- Joins a thin drum shell to a removable end flange. One sits in each end of the shell, and both should be the same piece.
- Datum: the drum's axis and the shell's end face.
- Shell: stainless steel 304, with a seat of 155 mm bore, 10 mm deep.
- Flange: a spigot of 137.94 mm enters the ring. Eight M5 x 16 bolts on a 147 mm circle, 45 degrees apart from 0, reach 9 mm past the shell's end face. A flat gasket lies on that face.
- In assembly the shell slides over a fixed motor 136 mm across. A gear 69.3 mm across, centred 40.5 mm off the axis, must pass too. The shell may be turned to suit.
- Loads: 152 N m through the bolted joint, and 2,700 N on the spigot, from belt and gears.
- Oil inside, wash water outside.
- Yearly need: 1,200.

The 138 mm bore centres the flange's spigot and lets the motor through, but the gear reaches 75.15 mm from the axis and the bore only 69. I cut a 71 mm scallop centred 40.5 mm off the axis, which clears the gear by 0.85 mm all round. It lies at 157.5 degrees, midway between two bolts. Both rings have it, so one piece serves either end.

The ring is 10 mm long, which gives the bolts their 9 mm of thread. The M5 holes are tapped right through, so the bolts must be sealed under their heads. The scallop leaves 1.3 mm beside the nearest threads.

It is turned from stainless steel 304 hollow bar, like the shell, so the two weld well. The outside is 154.9 mm with a 0.5 mm lead-in at the inner edge. Face, bore, scallop and threads are finished after welding, because the heat pulls the ring out of true.

CAD program (OpenSCAD, mm):

```openscad
// End ring.

$fn = 96;

M5 = 5;
END_RING_D = 155;
END_RING_BORE = 138;
END_RING_L = 10;
GEAR_PASS = 71;  // a scallop between two bolts lets the first gear through the end ring
GEAR_PASS_ANGLE = 157.5;
BOLTS = 8;
BOLT_CIRCLE = 147;
ROTOR_PINION = [0.9, 14, 0.5];
FIRST_GEAR = [0.9, 76, -0.5];
CENTRES = FIRST_GEAR[0] * (ROTOR_PINION[1] + FIRST_GEAR[1]) / 2;

CHAMFER = 0.5;
eps = 0.01;

// Half section (radius, z)
module end_ring_section() {
    r = (END_RING_D - 0.1) / 2;
    polygon([
        [END_RING_BORE / 2, -END_RING_L],
        [r - CHAMFER, -END_RING_L],
        [r, -END_RING_L + CHAMFER],
        [r, 0],
        [END_RING_BORE / 2, 0]
    ]);
}

module hole(d) {
    translate([0, 0, -END_RING_L - eps])
        cylinder(d = d, h = END_RING_L + 2 * eps);
}

difference() {
    rotate_extrude($fn = 360)
        end_ring_section();

    for (k = [0 : BOLTS - 1])
        rotate([0, 0, 360 * k / BOLTS])
            translate([BOLT_CIRCLE / 2, 0, 0])
                hole(M5);

    rotate([0, 0, GEAR_PASS_ANGLE])
        translate([CENTRES, 0, 0])
            hole(GEAR_PASS, $fn = 360);
}
```
